Welders open this door by hand to thread wire into a feeder box on a robot arm, so it must swing right over the top, by 178°. Measured from the left end of the 258 mm long box, and from the hinge line on its top face, two hinges sit at 64 and 192 mm, each with two M4 screws 24 mm apart, 11 mm in front of the line; the box's end plates reach 46.5 mm forward, have their upper front corners cut at 45° over 28 mm, starting 2.5 mm below the top face, and the floor lies 248 mm down. A snap-in latch needs a 26 × 36 mm cut-out, centred 130 mm along and 207 mm down, from where its bolt reaches the floor; 400 a year.

The door closes the front and the cut corner in one sheet, so it follows the end plates: a 20 mm lip on top for the hinges, a 45° face, then a 220 mm front. Two 45° bends make it, and they also stiffen the long panel. The inside of the front clears the end plates by 0.5 mm.

I use 1.5 mm DC01, which bends cleanly and keeps the moving arm light. That thickness would hold only two turns of an M4 thread, so the lip gets four 5.4 mm holes for clinch nuts. The latch's cut-out is lasered with the outline.

Hands meet these edges every day, so they are broken by 0.3 mm before coating. Laser and press brake need no special tool, which suits a few hundred doors a year.

The model, in build123d:

```python
"""Feeder door, shut. z is up and the front faces -y; the box's left end is at x = -10, the hinge line at y = -16.5, z = 498."""

import math
from build123d import *

EDGE_BREAK = 0.3  # on cut edges that a hand meets


def polar(r, angle, centre=(0, 0)):
    return centre[0] + r * math.cos(math.radians(angle)), centre[1] + r * math.sin(math.radians(angle))


def grid(w, h, centre=(0, 0)):
    return [(centre[0] + i * w / 2, centre[1] + j * h / 2) for i, j in ((1, 1), (-1, 1), (-1, -1), (1, -1))]


def slanted(along, across, angle, origin=(0, 0)):
    """A place along and across a line that leaves origin at angle."""
    return polar(across, angle + 90, polar(along, angle, origin))


FEEDER_X, FEEDER_W, FEEDER_Z, FEEDER_T, FEEDER_BEVEL, DOOR_LIP = (-10, 248), 130, (250, 498), 1.5, 28, 20
HINGE_X = (54, 182)
HINGE_PITCH = (24, 22)
LATCH_AT = (120, 291)
LATCH_CUT = (26, 36)
CLINCH_HOLE = 5.4
WAYS = {"+X": Vector(1, 0, 0), "-X": Vector(-1, 0, 0), "+Y": Vector(0, 1, 0), "-Y": Vector(0, -1, 0), "+Z": Vector(0, 0, 1), "-Z": Vector(0, 0, -1)}
UP = (Align.CENTER, Align.CENTER, Align.MIN)


def spot(way, level, place):
    u, v = place
    return Vector({"X": (level, u, v), "Y": (u, level, v), "Z": (u, v, level)}[way[-1]])


def facing(way, level, place=(0, 0), clock=0):
    """The place on a face whose z looks along way; clock turns its x from the first of the face's coordinates to the second."""
    return Plane(spot(way, level, place), spot(way, 0, polar(1, clock)), WAYS[way]).location


def outline(corners, to_space, inset=0):
    """A closed outline through corners (u, v) or (u, v, radius), moved in by inset."""
    points = [complex(*c[:2]) for c in corners]
    sense = math.copysign(1, sum((a.conjugate() * b).imag for a, b in zip(points, points[1:] + points[:1])))
    runs = []
    for k, corner in enumerate(corners):
        a, b = points[k] - points[k - 1], points[(k + 1) % len(points)] - points[k]
        a, b = a / abs(a), b / abs(b)
        turn = math.atan2((b / a).imag, (b / a).real)
        tip = points[k] + inset * sense * 1j * (a + b) / (1 + math.cos(turn))
        r = max(corner[2] - inset * sense * math.copysign(1, turn), 0.5) if len(corner) > 2 else 0
        reach = r * math.tan(abs(turn) / 2)
        crest = tip + (b - a) / abs(b - a) * r * (1 / math.cos(turn / 2) - 1) if r else tip
        runs.append([to_space((p.real, p.imag)) for p in (tip - a * reach, crest, tip + b * reach)])
    edges = []
    for before, run in zip(runs[-1:] + runs, runs):
        if (run[0] - before[2]).length > 1e-6:
            edges.append(Edge.make_line(before[2], run[0]))
        if (run[2] - run[0]).length > 1e-6:
            edges.append(Edge.make_three_point_arc(*run))
    return Face(Wire(edges))


def sketch(way, level, corners, inset=0):
    return outline(corners, lambda place: spot(way, level, place), inset)


def oblong(size, centre=(0, 0), corner=0, turn=0):
    places = [slanted(*p, turn, centre) for p in grid(*size)] if turn else grid(*size, centre)
    return [(*p, corner) if corner else p for p in places]


def prism(way, level, corners, height, mode=Mode.ADD, taper=0, inset=0):
    face = sketch(way, level, corners, inset)
    face = face if face.normal_at().dot(WAYS[way]) > 0 else -face
    return extrude(face, height, taper=taper, mode=mode)


def barrel(way, level, places, d, height, mode=Mode.ADD):
    with Locations(*(facing(way, level, place) for place in places)):
        Cylinder(d / 2, height, align=UP, mode=mode)


def pierce(places, d, way="+Z", level=0, depth=20):
    barrel(way, level, places, d, depth, Mode.SUBTRACT)


def folded(line, t, r):
    """The section of a sheet whose outer face follows line, turning left at each corner with inner radius r."""
    points = [complex(*p) for p in line]
    ways = [(b - a) / abs(b - a) for a, b in zip(points, points[1:])]
    inner = [p + t * 1j * (a + b) / (1 + (b / a).real) for p, a, b in zip(points, ways[:1] + ways, ways + ways[-1:])]
    ends = (0, len(points) - 1)
    return [(p.real, p.imag, *(() if k in ends else (radius,))) for side, radius in ((list(enumerate(points)), r + t), (list(enumerate(inner))[::-1], r)) for k, p in side]


def feeder_panel(line, edge):
    """A folded sheet of the feeder's length; edge: the break all round both of its faces."""
    with BuildPart() as part:
        prism("+X", FEEDER_X[0], folded(line, FEEDER_T, FEEDER_T), FEEDER_X[1] - FEEDER_X[0])
        if edge:
            tips = part.faces().sort_by(SortBy.AREA).filter_by(GeomType.PLANE).filter_by(lambda f: abs(f.normal_at().X) < 0.5)[:2]
            cut = [e for face in (*tips, *part.faces().filter_by(Plane.YZ)) for e in face.edges() if abs(e.length - FEEDER_T) > 0.01]
            chamfer(set(cut), edge)
    return part.part


FAR_Y = FEEDER_W / 2
HINGE_Y = FEEDER_BEVEL + DOOR_LIP + 0.5 - FAR_Y
DOOR_LINE = [(HINGE_Y - 0.5, FEEDER_Z[1]), (FEEDER_BEVEL - FAR_Y, FEEDER_Z[1]), (-FAR_Y, FEEDER_Z[1] - FEEDER_BEVEL), (-FAR_Y, FEEDER_Z[0])]
CASE_NUTS, DOOR_NUTS = ([(x + dx, HINGE_Y + side * HINGE_PITCH[1] / 2) for x in HINGE_X for dx in (-HINGE_PITCH[0] / 2, HINGE_PITCH[0] / 2)] for side in (1, -1))
edge = EDGE_BREAK

with BuildPart() as part:
    add(feeder_panel(DOOR_LINE, edge))
    pierce(DOOR_NUTS, CLINCH_HOLE, "-Z", FEEDER_Z[1], FEEDER_T)
    prism("+Y", -FAR_Y, oblong(LATCH_CUT, LATCH_AT, 2), FEEDER_T, Mode.SUBTRACT)

result = part.part
```
